Patients step onto a flat foot plate in a gait trainer. Something has to hold the heel in place there without hurting it, on either foot. 200 a year.

x is forward from the ankle axis; z is up from the plate's underside.
- Plate: 10 mm thick, 115 mm wide, rear edge at x = −72, rear corners 46 mm radius. M4 threads in both side edges at x = −12, z = 5, used with 12 mm washers.
- A metal upright stands beside the foot on the outer side, from x = 5 forward. Above z = 70 it reaches back to x = −22. The two must not touch.
- An instep strap of 25 mm webbing is sewn to both sides, near x = −18, z = 34, and pulls forward and up at 45°.
- In swing, the lower leg's weight of about 60 N can hang in strap and heel support.
- Shoes rub it daily, and it is wiped clean.

The support must give when a shoe pushes in, yet stand up by itself and hold stitches. Leather 3 mm thick does all three, and needs only a flat blank that is cut and curved round the plate.

The strip follows the plate's rear edge: 115 mm between its sides and 46 mm inside radius at the corners. It lies against the metal all round, with one M4 screw a side and a third in the middle of its rear. The two at the sides are not enough: both lie on one line across the foot, and the strap's pull passes 25 mm from it, so with them alone 60 N would tip the cup forward with 1.5 N m against nothing but the screws' grip on leather, and after about 3° its outer side would touch the upright. 60 mm behind the other two, the third screw has to hold only 25 N. The plate's designer is asked for an M4 thread to match, 9 mm deep, in the middle of the plate's rear edge at z = 5. The 4.5 mm holes are 5 mm above the lower edge, at the middle of the plate's thickness.

It is 66 mm high, so 56 mm stands above the plate to hold the heel. That leaves 4 mm below the part of the upright that reaches back. The sides end at x = 2, 3 mm behind the upright's lower part. Both sides are alike, so one piece fits either foot.

The sides run far enough forward for the strap's seams, and 5 mm corners keep the free ends from catching on the shoe.

The model, in build123d:

```python
"""Heel cup. Its z = 0 is at half its height, 33 above the plate's underside."""

import math
from build123d import *

FOOT_HEEL = -72
FOOT_W = 115
FOOT_T = 10
STRAP_SCREWS = (-12, 86, 138)
CLEAR = {3: 3.4, 4: 4.5, 5: 5.5, 6: 6.6, 8: 9.0, 10: 11.0}
X = Vector(1, 0, 0)
Y = Vector(0, 1, 0)
Z = Vector(0, 0, 1)
LOW = (Align.CENTER, Align.CENTER, Align.MIN)
CUT = Mode.SUBTRACT


def facing(origin, z_dir, x_dir=None):
    return Location(Plane(origin=origin, x_dir=x_dir, z_dir=z_dir))


def track(corners, closed=False):
    """Lines and tangent arcs through corners (x, y) or (x, y, radius)."""
    points, ends = [Vector(c[0], c[1]) for c in corners], []
    for k, corner in enumerate(corners):
        here, radius = points[k], corner[2] if len(corner) > 2 else 0
        if not radius:
            ends.append((here, None, here))
            continue
        back, on = (points[k - 1] - here).normalized(), (points[(k + 1) % len(points)] - here).normalized()
        half = math.radians(back.get_angle(on)) / 2
        crown = here + (back + on).normalized() * (radius / math.sin(half) - radius)
        ends.append((here + back * (radius / math.tan(half)), crown, here + on * (radius / math.tan(half))))
    edges = []
    for k, (start, crown, end) in enumerate(ends):
        if crown is not None:
            edges.append(Edge.make_three_point_arc(start, crown, end))
        if (closed or k + 1 < len(ends)) and (end - ends[(k + 1) % len(ends)][0]).length > 1e-6:
            edges.append(Edge.make_line(end, ends[(k + 1) % len(ends)][0]))
    return edges


def shifted(corners, left, closed=False):
    """The same corners moved to the left of their direction, with their radii grown or shrunk."""
    points, out = [Vector(c[0], c[1]) for c in corners], []
    for k, corner in enumerate(corners):
        before = (points[k] - points[k - 1]).normalized() if k or closed else None
        after = (points[(k + 1) % len(points)] - points[k]).normalized() if closed or k + 1 < len(points) else before
        before = after if before is None else before
        spot = points[k] + Z.cross(before + after) * (left / (1 + before.dot(after)))
        radius = corner[2] - math.copysign(1, before.cross(after).Z) * left if len(corner) > 2 and corner[2] else 0
        out.append((spot.X, spot.Y, max(radius, 0)))
    return out


def outline(corners, plane=Plane.XY):
    face = Face(Wire(track(corners, True)))
    return plane * (face if face.normal_at().Z > 0 else -face)


def band(corners, thickness, plane=Plane.XY):
    """The section of a bent sheet or strap whose outer face runs along corners, with its thickness to the left."""
    return outline([*corners, *shifted(corners, thickness)[::-1]], plane)


def pegs(points, way, d, length, mode=Mode.ADD):
    with Locations(*[facing(p, way) for p in points]):
        Cylinder(d / 2, length, align=LOW, mode=mode)


def drill(points, way, d, depth):
    pegs(points, way, d, depth, CUT)


def strap(corners, thickness, width, end_radius=0):
    """A strap bent about z, centred on z = 0."""
    with BuildPart() as piece:
        extrude(band(corners, thickness), width / 2, both=True)
        if end_radius:
            fillet([e for e in piece.edges().filter_by(GeomType.LINE) if abs(e.length - thickness) < 1e-4], end_radius)
    return piece.part


half, rear, height = FOOT_W / 2 + 3, FOOT_HEEL - 3, 66
with BuildPart() as cup:
    add(strap([(2, half), (rear, half, 49), (rear, -half, 49), (2, -half)], 3, height, 5))
    drill([(STRAP_SCREWS[0], -half, (FOOT_T - height) / 2)], Y, CLEAR[4], 2 * half)
    drill([(rear, 0, (FOOT_T - height) / 2)], X, CLEAR[4], 3)  # this screw keeps the instep strap from tipping the cup

result = cup.part
```
